The doors of a drinks cabinet are held shut by a magnet, but they are made of stainless steel that a magnet doesn't attract. Each door needs something for it to hold.

Take the magnet's axis as datum. The magnet is round, 25 mm in diameter, and pulls 40 N. With the door shut, its face stands 2 mm from the flat back of the door's handle recess, which is about 40 mm wide there. The magnet is also the door's stop. In the recess are two holes for 3.2 mm blind rivets, 20 mm above and 20 mm below the axis. The rivets go in from the front, so their tails, about 5 mm across, end up on the magnet's side. The frame's post begins 25 mm to one side of the axis.

Spilled drinks and wet hands are normal here. Make 200 a year.

The part must attract a magnet and resist spills, which points to ferritic stainless. I choose 430, laser-cut and tumbled so that no sharp edge meets a hand in the cabinet.

The 2 mm gap sets the thickness. The plate is 28 mm wide, so it covers the 25 mm magnet with 1.5 mm to spare on each side, and it stays 11 mm short of the post. Its length of 56 mm leaves 8 mm beyond each rivet's centre. The corners have a 3 mm radius.

Two 3.3 mm holes, 40 mm apart, take the rivets. Their tails stay about 5 mm clear of the magnet's rim, so the magnet seats flat.

At 40 N the plate bends between its rivets with 40 x 40 / 4 = 400 N·mm. Over 28 x 2² / 6 = 18.7 mm³ that is 21 MPa. The holding force on 2 mm of steel remains to be measured.

The part in OpenSCAD (millimetres):

```openscad
// Strike.

$fn = 96;

STRIKE_RIVET_D = 3.2;
RIVET_PLAY = 0.1;
STRIKE_RIVETS = 40;
STRIKE = [28, 56, 2];
SIDES = [-1, 1];
eps = 0.01;

// Round holes along z, through a plate of thickness t that stands on z = 0.
module holes(points, d, t) {
    for (p = points)
        translate([p[0], p[1], -eps])
            cylinder(d = d, h = t + 2 * eps);
}

// A flat plate with round corners, standing on z = 0.
module slab(size, r) {
    linear_extrude(size[2])
        offset(r)
            square([size[0] - 2 * r, size[1] - 2 * r], center = true);
}

difference() {
    slab(STRIKE, 3);
    holes([for (s = SIDES) [0, s * STRIKE_RIVETS / 2]], STRIKE_RIVET_D + RIVET_PLAY, STRIKE[2]);
}
```
